- Core of a magnetic bearing that holds a pump's shaft sideways, in two directions at right angles, by pulling only.
- Shaft: a laminated target 39.2 mm across and 48 mm long, to float with 0.4 mm of air all round. A 4 mm sensor ring, 10 mm away from this core, shares the target.
- Pull: an estimated 37 N along either direction, at 1.5 A without end; bursts of 2.5 A. The current changes constantly to steer the shaft.
- Coils: 150 turns of 0.6 mm wire each, wound in place.
- Outside: an aluminium column, bore 80 mm H6, put on at 140 °C. It must still grip at 80 °C.
- Both ends: spacing rings, 76 mm inside and 80 mm outside.
- Wire looms up to 6 mm thick pass along the core at 31.5 mm radius, 30°, 120° and 210° from the first pulling direction.
- Vacuum with nitrogen purge.
- 800 a year, two per pump.

A magnet can only pull, so two directions need four electromagnets. Each has a 14 mm pole for its coil, and 10 mm legs halfway between the poles return the flux.

At 1.5 A the pole field is µ0 × 225 A / (0.4 mm × 1.7) = 0.42 T; the 1.7 allows for the legs' own gaps. Over 14 × 28 mm that pulls 27 N, and the two neighbouring legs add 13 N: 40 N against 37. The margin is thin. The 28 mm length, with the sensor ring and its spacing, takes 42 of the target's 48 mm.

The rim is only 5.3 mm thick. It carries half a pole's flux, at 0.55 T, and leaves the space for copper. Between each coil and leg a 6 mm loom still passes.

The core is a bonded stack of 0.35 mm sheets, because eddy currents in solid iron would delay the steering. It is ground to a 40 mm bore and 80.1 mm outside. At 80 °C the column outgrows it by about 0.06 mm, so at most 0.04 mm of grip remains.

The model, in CadQuery:

```python
"""Radial core."""

import cadquery as cq

CORE_D = 80
CORE_BORE = 40
CORE_TIGHT = 0.1
RADIAL_T = 28
POLE_W, RETURN_W, BACK_IRON_D = 14, 10, 69.5  # four E-shaped electromagnets
thickness = RADIAL_T
stock = 0

core = (
    cq.Workplane("XY")
    .circle((CORE_D + CORE_TIGHT) / 2 + stock)
    .circle(BACK_IRON_D / 2)
    .extrude(thickness)
)

# each bar spans the core and makes two opposite teeth once the bore is cut
for angle, width in ((0, POLE_W), (90, POLE_W), (45, RETURN_W), (135, RETURN_W)):
    bar = (
        cq.Workplane("XY")
        .rect(CORE_D - 8, width)
        .extrude(thickness)
        .rotate((0, 0, 0), (0, 0, 1), angle)
    )
    core = core.union(bar)

bore = cq.Workplane("XY").circle(CORE_BORE / 2 - stock).extrude(thickness)
result = core.cut(bore)
```
